A round cord, 4 mm thick, drives the small conveyor that carries cable out of a robot's trailer. Your pulley sits on the conveyor roller's shaft, outside the side plate. Measure outward from that plate's outer face.

The shaft is 8 mm across and ends at 17 mm. From 1 mm to its end it has a flat, 3.5 mm from the axis. The cord runs in the plane at 15 mm. On the motor's disc its centre line has a radius of 28 mm, and the roller must turn 2.15 times for each turn of the motor. The trailer's wall stands at 20 mm.

The cord is endless and is stretched by a tenth when it goes on. The conveyor moves only a loose cable, so the torque is small. The pulley must come off for service with one key. Two a year.

The ratio gives the size: 28 / 2.15 = 13 mm to the cord's centre line.

The groove is a half round of 2 mm radius, cut into a plain 26 mm cylinder, so half of the cord lies in it. That is enough for a stretched cord with little to pull, and it leaves 7 mm of metal round the bore.

The pulley is 17 mm long and fills the space from 1 to 18 mm, which keeps 2 mm off the wall. The groove lies at the outer end, where the cord runs. That leaves the inner part for one M3 set screw, which bears on the shaft's flat and carries the torque. The hole there is 9.5 mm deep down to the flat, so the screw sinks in fully and can't catch the cord.

It is turned from aluminium bar, groove included. Only the screw's hole needs a second step, tapped in a jig.

The part in CadQuery (millimetres):

```python
"""Roller pulley. Z = 0 is its outer end, 18 mm from the side plate, and Z points toward the plate."""

import cadquery as cq

JOURNAL_D = 8
ROLLER_PULLEY_R = 13
ROUND_BELT_D = 4
CORD_PULLEY_L = 17
CORD_RIM = 6

CORD_PULLEY_SCREW = (CORD_RIM + CORD_PULLEY_L) / 2
r = ROLLER_PULLEY_R

pulley = (
    cq.Workplane("XY")
    .circle(r)
    .circle(JOURNAL_D / 2 + 0.01)
    .extrude(CORD_PULLEY_L)
    .edges(cq.selectors.RadiusNthSelector(-1))
    .chamfer(0.4)
    .edges(cq.selectors.RadiusNthSelector(0))
    .chamfer(0.3)
)

belt_groove = (
    cq.Workplane("XZ")
    .moveTo(r, CORD_RIM / 2)
    .circle(ROUND_BELT_D / 2)
    .revolve(360, (0, 0, 0), (0, 1, 0))
)
screw_hole = cq.Workplane("YZ").moveTo(0, CORD_PULLEY_SCREW).circle(3 / 2).extrude(r)

result = pulley.cut(belt_groove).cut(screw_hole)
```
